- Holds a folding knob on the crank of a window winder and lets it swing through 90°.
- Heights are from the end face of the crank's boss, outward positive.
- Hinge: 2 mm pin across the boss at -6, in a slot 4.7 mm wide that begins at -3.2 and whose floor is 2.35 mm below the pin's centre.
- Knob: 4.7 mm bore from -3 to +4, then a 7 mm hollow, widening to 9.4 mm from +11.5. A cap closes it at +19.
- A spring, 6.6 mm outside, stands on the knob's step at +4 and must be held at 13 mm length. It pulls the knob onto the boss with about 4.5 N.
- The knob must pull out 5.5 mm and no further.
- Worst load: 80 N sideways on the knob at +11.5. Assume this part takes all the bending.
- Damp hands, damp sill; 60,000 a year.

The part is a pin with a head at one end and a hinge at the other, so it is cold headed from 304 heading wire, annealed and lightly drawn, and then cross-drilled. Hard-drawn wire would tend to crack at the head.

The shank is 4.5 mm, which slides in the 4.7 mm bore and slot. Bending where the slot begins is 80 × 14.7 = 1,180 N·mm, and 1,180/8.95 gives about 131 MPa, low for drawn stainless wire.

The head's underside is at +17, which holds the spring at 13 mm. At 8.4 mm across it covers the spring and runs in the wide hollow, but the knob's narrower hollow catches on it after 5.5 mm of pull. It is 1.5 mm thick and stops 0.5 mm short of the cap. It takes about 5 mm of wire to form, little more than one diameter, which heads easily.

The foot is almost a hemisphere. Its farthest point is 2.33 mm from the pin's centre, so it turns just above the slot's floor. The cross hole is 2.1 mm, free on the pin.

CAD program (FreeCAD, mm):

```python
"""Knob stem."""

import math

import FreeCAD as App
import Part
from FreeCAD import Vector

PLAY = 0.2
BOSS_END = 15.2
PIVOT_AT = 9.2
STEM_D = 4.5
STEM_HEAD_D = 8.4
HINGE_D = 2
KNOB_SEAT = 4
KNOB_SPRING_L = 13

drilled = True


def line(start, end):
    return Part.LineSegment(start, end).toShape()


def round_corner(start, corner, end):
    """Quarter circle from start to end, tangent to both sides of a square corner."""
    center = start + end - corner
    middle = center + (corner - center) * math.sqrt(0.5)
    return Part.Arc(start, middle, end).toShape()


r, pivot, head = STEM_D / 2, PIVOT_AT - BOSS_END, KNOB_SEAT + KNOB_SPRING_L
head_r, top = STEM_HEAD_D / 2, head + 1.5

p0 = Vector(0, 0, pivot - r)
p1 = Vector(PLAY, 0, pivot - r)
p2 = Vector(r, 0, pivot - PLAY)
p3 = Vector(r, 0, head - 0.2)
p4 = Vector(r + 0.2, 0, head)
p5 = Vector(head_r, 0, head)
p6 = Vector(head_r, 0, top - 0.4)
p7 = Vector(head_r - 0.4, 0, top)
p8 = Vector(0, 0, top)

profile = Part.Wire([
    line(p0, p1),
    round_corner(p1, Vector(r, 0, pivot - r), p2),
    line(p2, p3),
    round_corner(p3, Vector(r, 0, head), p4),
    line(p4, p5),
    line(p5, p6),
    round_corner(p6, Vector(head_r, 0, top), p7),
    line(p7, p8),
    line(p8, p0),
])
stem = Part.Face(profile).revolve(Vector(0, 0, 0), Vector(0, 0, 1), 360)
if drilled:
    stem = stem.cut(
        Part.makeCylinder(
            HINGE_D / 2 + 0.05,
            STEM_HEAD_D,
            Vector(0, -STEM_HEAD_D / 2, pivot),
            Vector(0, 1, 0),
        )
    )

result = stem
Part.show(result)
```
